Two of these carry the plywood deck of a motorcycle lift, one under each long edge.

- The deck is 280 mm long and 15 mm thick. Each long edge has two 6 mm holes, 123 mm either side of mid-length and 12.5 mm in from the edge. Its fastenings can be reached only from above.
- A steel crosspiece, 50 mm wide and 20 mm high, meets the rail's inner side at mid-length, centred 12.5 mm below the deck.
- When the bike leans, 750 N may bear on one end of the rail; no permanent set at 1.5 times this.
- Nothing may stand out past the deck's side, nor more than 5 mm past its ends.
- Mud must stay out of any hollow.
- 4,000 a year.

Load on a tip makes the rail a cantilever from the crosspiece's edge: 750 x 112.5 = 84 N·m. A 25 x 25 x 1.5 mm S235 tube has about 990 mm³, so it sees 85 MPa, and 128 MPa at 1.5 times the load. Its centre falls 12.5 mm below the deck, in line with the crosspiece, and its side is flush with the deck's edge.

The tube is sawn 275 mm long. Stock push-in plugs with 5 mm heads close it and end 2.5 mm beyond the deck.

Fastening from above means blind rivets. The top wall alone has two 5.1 mm holes for 4.8 mm rivets, with allowance for paint. They are 14.5 mm from the ends, clear of the plugs' 10 mm shanks. They are drilled in one jig after the frame is welded, so that the four holes match the deck in spite of weld pull.

The part in CadQuery (millimetres):

```python
"""Rail."""

import cadquery as cq

SQUARE_TUBE = (25, 25, 1.5, 2.5)  # width, height, wall, corner radius
SQUARE = SQUARE_TUBE[0]
RAIL_L = 275
RIVET_X = 123
RIVET_HOLE_D = 5.1


def tube(stock, length):
    """A sawn length, centred on the origin, along X."""
    w, h, wall, r = stock
    outer = cq.Workplane("XY").box(length, w, h).edges("|X").fillet(r)
    bore = (
        cq.Workplane("XY")
        .box(length, w - 2 * wall, h - 2 * wall)
        .edges("|X")
        .fillet(r - wall)
    )
    return outer.cut(bore)


rivet_holes = (
    cq.Workplane("XY")
    .pushPoints([(-RIVET_X, 0), (RIVET_X, 0)])
    .circle(RIVET_HOLE_D / 2)
    .extrude(SQUARE)
)

rail = tube(SQUARE_TUBE, RAIL_L).cut(rivet_holes)

result = rail
```
